- A drone's landing gear stands on two of these, one under each pair of legs.
- Datum: midway between the two legs, which stand 118 mm fore and aft of it. They are aluminium tubes of 22 x 1.5 mm, with lower ends coped for a round bar or tube of 22 mm.
- It should bear on the ground over at least 550 mm, so that the craft doesn't nose over.
- In a hard flat landing it takes 412 N, spread along its length.
- It rests on paving and grass and gets scraped. Legs and skids become one permanent piece before coating.
- The closed legs need a way out for hot air while they are joined.
- We need 200 a year.

The legs' copes fix the outside at 22 mm. I take 6061 tube with the legs' own 1.5 mm wall, which welds evenly to them, and saw it to 614 mm. The open ends can take standard rubber plugs.

From the face of a leg to the skid's end is 178 mm. With 412 N spread over the length, that overhang sees 0.67 x 178² / 2 = 10.6 N m. On a section modulus of 464 mm³ this is 23 MPa, which the softened metal beside a weld can carry. A hard landing on one tip alone would load it several times more, and isn't covered.

A 4 mm hole goes through the top wall under each leg. Air from the leg passes into the skid and out at its ends, so it doesn't blow through the molten seam. The skid is powder coated with the welded gear.

The part in FreeCAD (millimetres):

```python
"""Skid."""

import FreeCAD as App
import Part
from FreeCAD import Vector

LEG_D = 22
LEG_WALL = 1.5
LEG_PITCH = 236
SKID_L = 620
PLUG_T = 3
VENT_D = 4


def bores(d, depth, starts, way):
    """Holes to subtract, from their mouths along way."""
    return [Part.makeCylinder(d / 2, depth, start, way) for start in starts]


def at_height(points, z):
    return [Vector(x, y, z) for x, y in points]


UP = Vector(0, 0, 1)


def leg_tube(length):
    base = Vector(0, 0, -length / 2)
    outer = Part.makeCylinder(LEG_D / 2, length, base)
    inner = Part.makeCylinder(LEG_D / 2 - LEG_WALL, length, base)
    return outer.cut(inner).rotated(Vector(0, 0, 0), Vector(0, 1, 0), 90)


LEG_ENDS = [(-LEG_PITCH / 2, 0), (LEG_PITCH / 2, 0)]

tube = leg_tube(SKID_L - 2 * PLUG_T)
result = tube.cut(bores(VENT_D, LEG_D, at_height(LEG_ENDS, 0), UP))  # weld vents

Part.show(result)
```
